Weed brushed off a yacht must stay in the robot. This is the main panel of its filter bag; two flat end pieces, 211 mm apart, are sewn into it. Heights count from the belly's underside, depths from the middle of the belly opening.

- Mouth: fits a collar 211 x 37 mm and is sewn to a stiff flat ring at height 0. The collar's top, which carries the inlet valve, is at 14 mm.
- A crossbar, 184 mm long and 1.5 mm thick, holds the bag up. Its top is at 156 mm, its middle 12.8 mm forward.
- Behind the bag stands a box: its wall is 17 mm back from height 41 mm upward, and its flange is only 5.5 mm back between 103 and 111 mm.
- The bag comes out downward through a 216 x 42 mm opening.
- Contents: at least 0.6 litre.
- Flow about 16 m³/h of sea water; it must stop slime and weed.
- Rinsed and reused; 300 a year.

Nylon mesh of 180 microns, 0.5 mm thick, holds back the weed and rinses clean. The panel is hot-cut flat, folded over a former and sewn.

Its shape follows the space. The front rises straight from the collar. At the top the panel folds over the crossbar in an arc of 5.75 mm radius, then slopes back down at 11° to a knee about 20 mm above the belly, and drops to the mouth. That slope passes the box's flange with about 3 mm to spare; a straight back, 18.5 mm behind the middle, would run into it. The bag still holds about 0.7 litre above the collar.

One strip forms front, top and back, so there is no seam across the fold where the crossbar bears. At each end a seam allowance of 5.5 mm is turned in over the end piece and sewn. It runs from mouth to mouth: on the straight runs alone it would leave about 20 mm over the fold and the lowest 21 mm at front and back merely butted, and weed would escape there. Over the fold four notches, 4 mm deep, part it into tabs, which close up as they are turned in.

At front and back a 5 mm hem is turned out onto the ring and sewn to it; a panel that stopped dead on the ring would leave nothing to sew. The belly's edge grips the outer 2.5 mm of the hem. The hem takes up 0.5 mm of height, so the ring's designer is asked for a ring 0.5 mm thick instead of 1 mm, and the end pieces' designer for the same 5 mm hem at their mouths.

Over its seams the bag measures 213 x 38 mm, so it passes the opening with 1.5 mm to spare at each end and 2 mm at front and back. The hem stays below the opening with the ring.

The part in FreeCAD (millimetres):

```python
"""Filter bag. A flat panel of 180 micron nylon mesh, folded over the crossbar; its seam allowances are turned over a gusset at each end and sewn, and its hem is turned out onto a ring.

The belly's underside is at z = 16; y points forward from the middle of the belly opening.
"""

import math
import FreeCAD as App
import Part
from FreeCAD import Vector

SIDES = (-1, 1)  # rear, front
FLOOR_Z = 16
HATCH_HALF = 108
HATCH_WIDTH = 42
VALVE_Z = 30
COLLAR_HALF = HATCH_HALF - 2.5
COLLAR_WIDTH = HATCH_WIDTH - 5
BRACKET_Y = 12
BRACKET_HEIGHT = 142
SHEET = 1.5
MESH, BAG_LEAN, BAG_SEAM = 0.5, 11, 5.5
BAG_HEM = 5  # lies on the ring, under the belly's edge
NOTCHES, NOTCH_DEPTH, NOTCH_GAP = 4, 4, 0.3  # in each allowance over the fold; cut as a V, drawn closed up to a slit


def polar(radius, degrees):
    angle = math.radians(degrees)
    return Vector(0, radius * math.cos(angle), radius * math.sin(angle))


def arc(center, radius, start, end):
    points = [center + polar(radius, a) for a in (start, (start + end) / 2, end)]
    return Part.Arc(*points).toShape()


FOLD_Y = BRACKET_Y + SHEET / 2
FOLD_R = COLLAR_WIDTH / 2 - FOLD_Y
FOLD = Vector(0, FOLD_Y, VALVE_Z + BRACKET_HEIGHT - FOLD_R)
SLOPE_TOP = FOLD + polar(FOLD_R - MESH, 180 - BAG_LEAN)
SLOPE_LENGTH = (SLOPE_TOP.y + COLLAR_WIDTH / 2 - MESH) / math.sin(math.radians(BAG_LEAN))
KNEE = SLOPE_TOP - polar(SLOPE_LENGTH, 90 - BAG_LEAN)


def bag_section(grow):
    fold_r, knee_r, half = FOLD_R + grow, MESH + grow, COLLAR_WIDTH / 2 + grow
    fold = arc(FOLD, fold_r, 0, 180 - BAG_LEAN)
    knee = arc(KNEE, knee_r, 180 - BAG_LEAN, 180)
    slope = Part.makeLine(FOLD + polar(fold_r, 180 - BAG_LEAN), KNEE + polar(knee_r, 180 - BAG_LEAN))
    mouth = Part.makePolygon([
        KNEE + polar(knee_r, 180),
        Vector(0, -half, FLOOR_Z),
        Vector(0, half, FLOOR_Z),
        FOLD + polar(fold_r, 0),
    ])
    return Part.Face(Part.Wire([fold, slope, knee] + mouth.Edges))


def bag_lap():
    """The seam allowance as it lies on a gusset, from mouth to mouth."""
    edge, reach = COLLAR_WIDTH / 2 + MESH - BAG_SEAM, BAG_SEAM - 2 * MESH
    inner_r = FOLD_R + MESH - BAG_SEAM
    fold = arc(FOLD, inner_r, 0, 180 - BAG_LEAN)
    sides = Part.makePolygon([
        FOLD + polar(inner_r, 180 - BAG_LEAN),
        KNEE + Vector(0, reach, -reach * math.tan(math.radians(BAG_LEAN / 2))),
        Vector(0, -edge, FLOOR_Z),
        Vector(0, edge, FLOOR_Z),
        FOLD + polar(inner_r, 0),
    ])
    # what it leaves free, with the notches
    free = [Part.Face(Part.Wire([fold] + sides.Edges)).extrude(Vector(MESH, 0, 0))]
    for k in range(NOTCHES):
        notch = Part.makeBox(MESH, inner_r + NOTCH_DEPTH, NOTCH_GAP, Vector(0, 0, -NOTCH_GAP / 2))
        notch.rotate(Vector(0, 0, 0), Vector(1, 0, 0), (k + 0.5) * (180 - BAG_LEAN) / NOTCHES)
        notch.translate(FOLD)
        free.append(notch)
    lap = bag_section(MESH).extrude(Vector(MESH, 0, 0))
    for shape in free:
        lap = lap.cut(shape)
    return lap


lap = bag_lap()
length = 2 * (COLLAR_HALF + MESH)
bag = bag_section(MESH).extrude(Vector(length, 0, 0)).cut(bag_section(0).extrude(Vector(length, 0, 0)))
bag.translate(Vector(-length / 2, 0, 0))

parts = [lap.translated(Vector(x, 0, 0)) for x in (-length / 2 - MESH, length / 2)]
for side in SIDES:  # hem
    y = side * (COLLAR_WIDTH + BAG_HEM) / 2 - BAG_HEM / 2
    parts.append(Part.makeBox(length, BAG_HEM, MESH, Vector(-length / 2, y, FLOOR_Z - MESH)))

result = bag.multiFuse(parts).removeSplitter()
Part.show(result)
```
